A motor swings the player's thumb through this cuff, with 8 N rated and 11.5 N at most, along x. Datum: the middle of the thumb, x outward from the hand, y back along the thumb, z up.

The thumb is 23 mm thick and gets a 1 mm foam pad. The driven rod meets the cuff at y = +8.5 with a square boss, 5.4 mm wide and 2 mm high, centred at (x, z) = (18.4, 10) and holding an M2 thread.

A strap 10 mm wide closes the cuff. It starts in a sewn loop round a 2 mm steel pin at (15.9, −3.2) and comes back under a second such pin at (17, 16.3). A latch then clamps it. The latch turns on a 3.5 mm sleeve, 11 mm long, on the line of the boss. Both pins are 16 mm long and need holding at both ends.

Ten a year, against warm skin.

The cuff has to be a seat, a strap anchor and a bearing for the latch, so I print it in one piece of PA12.

The seat is a half shell bored to 12.5 mm radius, which is the thumb plus its pad. On its outer side stand two flanges, each 3 mm thick. They leave 11 mm between them for the sleeve, the latch and the 10 mm strap, and that makes the cuff 17 mm wide. Both pins cross the gap in 2 mm holes sized in a jig, so each is held at both ends.

The push acts 10 mm below the boss and tries to turn the cuff with 11.5 × 10 = 115 N mm. One screw alone could slip, so a 5.6 mm square socket, 2 mm deep, takes the boss. A single M2 screw runs through both flanges and the sleeve into the rod and holds everything together.

The edges of both end faces are rounded 0.7 mm. A 7 mm deep recess hollows the thick part on the front face.

The model, in build123d:

```python
"""Thumb cuff. A half shell with two flanges; the strap starts on a pin between them, and comes back under a second pin and the latch."""

from math import degrees, radians, sin, tan
from build123d import *

EDGE = 0.3
PIN_D = 2
CLEAR = {2: 2.2, 2.5: 2.7, 3: 3.2, 4: 4.5}
THUMB_R, CUFF_W, FLANGE_T = 12.5, 17, 3
CUFF_FLANGE = [(-11.5, 10.9, 1.1), (-8, 7.5, 0.3), (0, 0, 0.3), (10.6, -5.5, 0.3), (10.6, -10, 1.5), (17.3, -7, 3), (19.2, -2, 3), (15.5, 4.8, 0.8), (22.7, 5.8, 1.5), (22.3, 17.5, 4), (10.5, 26.5, 6)]
CUFF_CORE = [(-8.5, 8, 0.3), (10.6, -5.5, 0.3), (10.6, -8.8, 0.8), (12.5, -8, 1), (14.1, -0.6, 1), (16.8, 0.2, 0.5), (16.8, 2.8, 0.5), (13.9, 7, 3), (13.9, 18.5, 3.5), (9.9, 23.8, 4.5),
             (-9.8, 10.7, 0.8)]
CUFF_RECESS, RECESS_DEPTH = [(1.5, 14.6), (9.3, 20.6), (12.5, 17), (12.5, 7.5), (8, 12)], 7
CUFF_SCREW, CUFF_PIN, SPIGOT = (18.4, 10), (17, 16.3), (5.4, 2)
LOOP_PIN = (15.9, -3.2)


def corner_arc(before, corner, after, radius):
    """Start, middle and end of the arc that rounds a corner, and the angle that it turns through."""
    back, on = (before - corner).normalized(), (after - corner).normalized()
    half = radians(back.get_angle(on)) / 2
    reach = radius / tan(half)
    return corner + back * reach, corner + (back + on).normalized() * (radius / sin(half) - radius), corner + on * reach, 180 - 2 * degrees(half)


def path_arcs(path):
    """The rounded corners of an open path of (x, y, radius)."""
    points = [Vector(p[:2]) for p in path]
    return [corner_arc(*points[k - 1:k + 2], path[k][2]) for k in range(1, len(path) - 1)]


def rounded(corners):
    """A polygon of (x, y, radius)."""
    arcs = path_arcs([corners[-1], *corners, corners[0]])
    with BuildSketch() as sketch:
        with BuildLine():
            for last, arc in zip(arcs[-1:] + arcs, arcs):
                Line(last[2], arc[0])
                ThreePointArc(*arc[:3])
        make_face()
    return sketch.sketch


def prism(sketch, plane, start, end, mode=Mode.ADD):
    """Extrudes a sketch, laid on a plane, between two heights above that plane."""
    extrude(plane.offset(start) * sketch, amount=end - start, dir=plane.z_dir, mode=mode)


def block(x, y, z, mode=Mode.ADD):
    """A box between two values on each axis."""
    with Locations((min(x), min(y), min(z))):
        Box(*(abs(b - a) for a, b in (x, y, z)), align=Align.MIN, mode=mode)


def bore(at, along, diameter, depth, mode=Mode.SUBTRACT):
    with Locations(Plane(at, z_dir=along)):
        Cylinder(diameter / 2, depth, align=(Align.CENTER, Align.CENTER, Align.MIN), mode=mode)


def lead_in(at, along, diameter, depth):
    """A bore whose mouth is chamfered."""
    bore(at, along, diameter, depth)
    with Locations(Plane(at, z_dir=along)):
        Cone(diameter / 2 + EDGE, diameter / 2 - EDGE, 2 * EDGE, align=(Align.CENTER, Align.CENTER, Align.MIN), mode=Mode.SUBTRACT)


BACK = (0, 1, 0)
FORWARD = (0, -1, 0)
ACROSS = Plane(origin=(0, 0, 0), x_dir=(1, 0, 0), z_dir=(0, -1, 0))  # sketches in (x, z), heights toward -y

half, (x, z), socket = CUFF_W / 2, CUFF_SCREW, SPIGOT[0] / 2 + 0.1
with BuildPart() as cuff:
    prism(rounded(CUFF_CORE), ACROSS, -half, half)
    for side in (1, -1):
        prism(rounded(CUFF_FLANGE), ACROSS, side * (half - FLANGE_T), side * half)
    bore((0, -half, 0), BACK, 2 * THUMB_R, CUFF_W)
    fillet([edge for end in (0, -1) for edge in cuff.faces().sort_by(Axis.Y)[end].edges()], 0.7)
    prism(rounded([(*p, 1) for p in CUFF_RECESS]), ACROSS, half - RECESS_DEPTH, half, Mode.SUBTRACT)
    bore((x, -half, z), BACK, CLEAR[2], CUFF_W)
    block((x - socket, x + socket), (half - SPIGOT[1], half), (z - socket, z + socket), Mode.SUBTRACT)
    for x, z in (CUFF_PIN, LOOP_PIN):
        lead_in((x, half, z), FORWARD, PIN_D, CUFF_W)

result = cuff.part
```
